- Spreads the pressure of nine screw heads on the thin floor of a gear's flexible steel cup, in a robot's wrist.
- Datum: the floor's face inside the cup, on the gear's axis.
- The clamped floor is 1.4 mm thick and 23.5 mm across, with an 11 mm bore.
- Nine M3 cap screws on a 17 mm circle; heads 5.5 mm across and 3 mm high.
- An 11 mm bearing stands through the bore, 0.8 mm proud of the floor.
- A shaft collar, 6.6 mm across, spins at up to 7,500 rev/min from 1.0 mm above the floor. A wide cam spins from 5.4 mm above it, over the screw heads.
- Peak torque through the joint: 16 N m, both ways.
- Runs in grease. 200 a year.

Nine screws on a 17 mm circle stand 5.8 mm apart, so separate 7 mm washers don't fit. One ring under all the heads does the job.

Each screw's share of the peak torque is 16 / (9 x 0.0085) = 209 N, which friction must carry, so the clamping has to be even over the thin floor. I make the ring 23.5 mm across, as wide as the clamped floor, with nine 3.4 mm holes.

Its bore is 11.2 mm, which leaves 0.1 mm round the bearing. The thickness is 0.8 mm, so the ring ends level with the bearing and stays 0.2 mm off the spinning collar's plane. The heads then reach 3.8 mm and clear the cam by 1.6 mm.

I laser cut it from stainless 304 sheet, which needs no plating, and tumble it, because a burr would hold the ring off the floor. The narrowest web, between hole and bore, is 1.2 mm.

The model, in CadQuery:

```python
"""J5 clamp ring."""

import math
import cadquery as cq

CLEAR = {2.5: 2.9, 3: 3.4, 4: 4.5, 5: 5.5, 6: 6.6, 8: 9}


def ring(circle, count, start=None):
    """Places on a bolt circle; without a start they straddle the x axis."""
    start = 180 / count if start is None else start
    return [(circle / 2 * math.cos(a), circle / 2 * math.sin(a)) for a in (math.radians(start + 360 * k / count) for k in range(count))]


J5_CLAMP_RING = (11.2, 23.5, 0.8)

bore, outside, thickness = J5_CLAMP_RING
circle, count, size = 17, 9, 3

result = (
    cq.Workplane("XY")
    .circle(outside / 2)
    .circle(bore / 2)
    .pushPoints(ring(circle, count))
    .circle(CLEAR[size] / 2)
    .extrude(thickness)
)
```
